In a toy's battery box, two AAA cells stand side by side, one up and one down. This contact joins them at the top. 300,000 a year.

Datum: the middle of the box's closed wall; x sideways, y toward the open side, mm.

- Cell centres at x ±5.4, y 5.3.
- One cell meets the contact with its plus pole, the other through a soldered coil spring, 4 outside, of 0.35 wire, pressing with about 3 N.
- The contact slides in from the open side, between two grooved plastic rails: groove bottoms at x ±9.6, height 0.45, ending at y 5.6. The rails stand 1.4 off the ceiling.
- The closed wall is 1.4 thick, with a slot 2.4 wide in the middle.
- A reversed cell must not connect. If it is the one on the spring, rails at the box's lower end keep its minus end off the contact there.
- Current: 0.95 A at most. It must stay in while cells are changed.

One plate over both cells puts them in series without a wire. I stamp it from 0.3 mm DC01 steel and plate it with nickel, which resists corrosion and takes solder. Brass conducts better, but over a path of about 11 mm at under 1 A the difference doesn't matter, and steel is cheaper.

A stud is embossed at each cell's centre, 0.5 mm high. One meets the plus pole. The other, 3.2 mm at its foot, centres the spring, whose inside is 3.3. Plate and stud together stand 0.8 mm off the ceiling, 0.6 short of the rails' faces. A flat minus end therefore lands on the rail beside it and doesn't reach the stud.

The plate slides into the grooves on tapered corners. A barb on each flank reaches x 9.64 and so bites 0.04 mm into the plastic. A tag 2 mm wide passes through the slot with about 2 mm to spare, and is bent over behind the wall. Barbs and tag together hold it when cells are pulled out.

CAD program (CadQuery, mm):

```python
"""Bridge contact.

z = 0 on the box's ceiling, and z points down to the cells; y = 0 on the plate's inner edge, 0.1 from the closed wall.
CELL_Y and BOX_Y count from the toy's wheel axis.
"""

import cadquery as cq

LEAD_IN = 0.3
CELL_X = 5.4
CELL_Y = 22
BOX_Y = 16.7
STRIP_T, CONTACT_W, LEG_L, NOSE, STUD_D, STUD_H, TAG_W, TAG_L, TAG_HOLE = 0.3, 8.4, 5.5, (2.1, 8.2), 2.2, 0.5, 2, 3.6, 0.9  # contacts
CONTACT_Y = BOX_Y + 0.1
BARB = 0.15
BARB_Y = (2.2, 3.4)
BARB_BITE = 0.04


def both(half):
    return -half, half


def contact_flank(centres):
    """The right edge of a plate, from the closed wall outward: lead-in, barb and the leg in the groove."""
    edge = max(centres) + CONTACT_W / 2 + BARB_BITE - BARB
    return [(edge - LEAD_IN, 0), (edge, LEAD_IN), (edge, BARB_Y[0]), (edge + BARB, BARB_Y[1] - BARB), (edge + BARB, BARB_Y[1]), (edge, BARB_Y[1] + BARB), (edge, LEG_L)]


centres = both(CELL_X)

half = contact_flank(centres) + [(max(centres) + NOSE[0], NOSE[1])]
tag = (
    cq.Workplane("XY")
    .center(0, 0.5 - TAG_L / 2)
    .rect(TAG_W, TAG_L + 1)
    .extrude(STRIP_T)
    .edges("|Z")
    .fillet(0.4)
)
tag_hole = cq.Workplane("XY").center(0, 1 - TAG_L).circle(TAG_HOLE / 2).extrude(STRIP_T)

stud = cq.Solid.makeCone(STUD_D / 2 + STUD_H, STUD_D / 2, STUD_H)
studs = (
    cq.Workplane("XY")
    .pushPoints([(x, CELL_Y - CONTACT_Y) for x in centres])
    .eachpoint(lambda loc: stud.moved(loc), useLocalCoordinates=True)
)

plate = (
    cq.Workplane("XY")
    .polyline(half + [(-x, y) for x, y in half[::-1]])
    .close()
    .extrude(STRIP_T)
    .union(tag)
    .cut(tag_hole)
    .union(studs.translate((0, 0, STRIP_T)))
    .cut(studs)
)

result = plate
```
